The last stage of a 3 t hoist's gearbox is driven by this shaft, which turns at about 68 rpm in oil and passes on 600 N·m. Stations run from the gearbox's mounting face: two 6307 bearings (35 x 80 x 21 mm) sit at 11 to 32 mm and 100 to 121 mm, and between them the output gear, module 4 with 43 teeth and -0.35 profile shift, runs from 35 to 95 mm on a centre distance of 110 mm. Outside the second bearing, from 136 to 174 mm, the shaft carries the gear that drives it, 137.5 mm in pitch diameter, whose bore has 32 spline teeth of module 1.

A centre distance of 110 mm at module 4 makes 55 teeth in all, so the pinion has 12. That few would be undercut, and a shift of +0.35 cures it and thickens the roots. The tooth force is 600 N·m / 24 mm = 25 kN, over 60 mm of face. Such small, heavily loaded teeth need a hard skin on a tough core, hence 16MnCr5, case-hardened.

The pinion is one with the shaft, since its root is only 40.8 mm across and leaves no room for a bore. Beside it, at 32 to 34 mm and 97 to 100 mm, 45 mm collars make the shoulders for the bearings. A plain 40 mm shaft, just under the root, would be too low: a 6307 asks for at least 44 mm, and between the ring's 1.5 mm corner and a 0.5 mm chamfer at most 0.5 mm of face would be left to bear on. The collars keep 44 mm when their edges are broken, so the ring has 3 mm of face, and still 1.4 mm at the tooth gaps, for the hob runs on through the collars and out over the 35 mm seats.

The driving gear sits overhung on a spline with a tip of 34 mm, small enough to pass through the 35 mm bearing. A circlip groove holds it. The shaft's thinnest place is the spline's 29.3 mm neck, at about 120 MPa in torsion. Journals are ground after hardening.

CAD program (build123d, mm):

```python
"""Third pinion."""

from math import acos, atan2, cos, hypot, pi, radians, sin, tan
from build123d import *

PRESS = 0.012
LEAD_IN = 0.5
PINION_3 = (4, 12, 0.35)
BACKLASH = 0.08  # of a module, taken off each tooth
GEAR_2_SPLINE = (1, 32, 0)
NECK_L, NECK_R = {1: 13, 1.5: 18}, 1  # by module: the hob runs out in a neck
JOINT_1 = 100
REDUCER_BOSS = 32
THIRD_BEARING = (35, 80, 21)
GEAR_3_AT = 35
GEAR_3_W = 60
GEAR_2_AT = 136
GEAR_2_W = 38
COLLAR_D = 45  # shoulders for the bearings, which ask for 44; the rest is for breaking the edges
CIRCLIP = {22: (21, 1.2, 1.3), 25: (23.9, 1.2, 1.3), 30: (28.6, 1.5, 1.6), 34: (32.3, 1.5, 1.6), 60: (57, 2, 2.15), 72: (75, 2.5, 2.65)}  # DIN 471, 472: groove, clip, width
CUT = Mode.SUBTRACT


def steps(start, *lengths):
    """Corners (diameter, station) of a row of cylinders, each given as (diameter, station of its end)."""
    corners = []
    for d, end in lengths:
        corners += [(d, start), (d, end)]
        start = end
    return corners


def half_section(outside, inside=(), edge=LEAD_IN):
    """Half section of a round piece from its corners (diameter, station), with every square outer edge chamfered."""
    corners = [Vector(d / 2, 0, z) for d, z in [*outside, *(inside or [(0, outside[0][1]), (0, outside[-1][1])])[::-1]]]
    corners = [p for k, p in enumerate(corners) if (p - corners[k - 1]).length > 1e-6]
    points = []
    for before, p, after in zip(corners[-1:] + corners, corners, corners[1:] + corners[:1]):
        a, b = p - before, after - p
        square = p.X > 0 and a.normalized().cross(b.normalized()).Y < -0.97
        points += [p - a.normalized() * edge, p + b.normalized() * edge] if edge and square and min(a.length, b.length) > 1.9 * edge else [p]
    return Face(Wire.make_polygon(points))


def rounds(spots, d, start, end, mode=Mode.ADD, draft=0):
    """Cylinders along z, or cones that narrow from start to end by the draft."""
    way, high = (0, 0, 1 if end > start else -1), abs(end - start)
    planes = [Plane((x, y, start), (1, 0, 0), way) for x, y in spots]
    add([Solid.make_cone(d / 2, d / 2 - high * tan(radians(draft)), high, p) if draft else Solid.make_cylinder(d / 2, high, p) for p in planes], mode=mode)


def ring(inner, outer, start, end, mode=Mode.ADD):
    revolve(half_section(steps(start, (outer, end)), steps(start, (inner, end)), 0), Axis.Z, mode=mode)


def circlip_groove(d, face, way=1):
    """The groove for a circlip that bears on the face at that station and lies to one side of it."""
    root, _, width = CIRCLIP[d]
    ring(*sorted((root, 2 * d - root)), *sorted((face, face + way * width)), CUT)


def outline(corners):
    """A flat outline through corners (x, y) or (x, y, radius), counter-clockwise."""
    with BuildSketch() as flat:
        Polygon(*[c[:2] for c in corners], align=None)
        for x, y, r in [c for c in corners if len(c) > 2]:
            fillet(flat.vertices().sort_by_distance((x, y, 0))[0], r)
    return flat.sketch


def tip_d(gear):
    return gear[0] * (gear[1] + 2 + 2 * gear[2])


def root_d(gear):
    return gear[0] * (gear[1] - 2.5 + 2 * gear[2])


def tooth_outline(gear, backlash=BACKLASH, longer=0):
    """Involute teeth of 20 degrees with the root that a hob leaves; one tooth lies on +x."""
    module, count, shift = gear
    a, r, nose = radians(20), module * count / 2, 0.25 * module
    base, sunk = r * cos(a), (1.25 - shift) * module - nose
    land = module * (pi / 4 + backlash / 2 - 1.25 * tan(a)) - nose * tan(pi / 4 - a / 2)

    def root(slant):
        x, y = sunk * tan(slant) + nose * sin(slant), r - sunk - nose * cos(slant)
        return hypot(x, y), pi / count - atan2(x, y) + (sunk * tan(slant) - land) / r

    def flank(radius):
        roll = acos(min(base / radius, 1))
        return radius, module * (pi / 2 + 2 * shift * tan(a) - backlash) / (2 * r) + tan(a) - a - tan(roll) + roll

    fillet_points = [root(radians(s)) for s in (0, 42, 70)]
    low, tip, pieces = fillet_points[-1][0], tip_d(gear) / 2 + longer, 2 if count < 20 else 1
    side = fillet_points + [flank(low + (tip - low) * (k / (2 * pieces)) ** 1.3) for k in range(1, 2 * pieces + 1)]
    tooth = [(q, -t) for q, t in side] + [(tip, 0)] + side[::-1] + [(root_d(gear) / 2, pi / count)]
    points = [Vector(q * cos(t + 2 * pi * k / count), q * sin(t + 2 * pi * k / count)) for k in range(count) for q, t in tooth]
    arcs = [Edge.make_three_point_arc(points[k], points[k + 1], points[(k + 2) % len(points)]) for k in range(0, len(points), 2)]
    return Wire(arcs)


def teeth(gear, start, end):
    add(Solid.extrude(Face(tooth_outline(gear)), (0, 0, end - start)).moved(Pos(0, 0, start)))


def neck_d(spline):
    return root_d(spline) - 0.2


def spline_ends(spline, shoulder, end):
    """Where the hob cuts: from the far corner of the neck to the spline's end."""
    return sorted((shoulder + (NECK_L[spline[0]] - NECK_R) * (1 if end > shoulder else -1), end))


def spline_teeth(spline, shoulder, end):
    """Teeth on a shaft of the neck's diameter, and the neck's round corners."""
    low, high = sorted((shoulder, shoulder + NECK_L[spline[0]] * (1 if end > shoulder else -1)))
    inner, outer = neck_d(spline) / 2, tip_d(spline)
    teeth(spline, *spline_ends(spline, shoulder, end))
    rounds(O, tip_d(spline), shoulder, shoulder + NECK_R * (1 if end > shoulder else -1))
    revolve(Plane.XZ * outline([(inner, low, NECK_R), (outer, low), (outer, high), (inner, high, NECK_R)]), Axis.Z, mode=CUT)


O = [(0, 0)]
THIRD_END = GEAR_2_AT + GEAR_2_W + 6

bore, _, width = THIRD_BEARING
with BuildPart() as part:
    revolve(half_section(steps(REDUCER_BOSS - width, (bore + PRESS, REDUCER_BOSS), (40, JOINT_1), (bore + PRESS, GEAR_2_AT), (neck_d(GEAR_2_SPLINE), THIRD_END))), Axis.Z)
    teeth(PINION_3, REDUCER_BOSS, JOINT_1)  # the hob runs on through the collars
    for start, end in ((REDUCER_BOSS, GEAR_3_AT - 1), (GEAR_3_AT + GEAR_3_W + 2, JOINT_1)):
        ring(COLLAR_D, tip_d(PINION_3) + 1, start, end, CUT)
    spline_teeth(GEAR_2_SPLINE, GEAR_2_AT, THIRD_END)
    circlip_groove(tip_d(GEAR_2_SPLINE), GEAR_2_AT + GEAR_2_W)

result = part.part
```
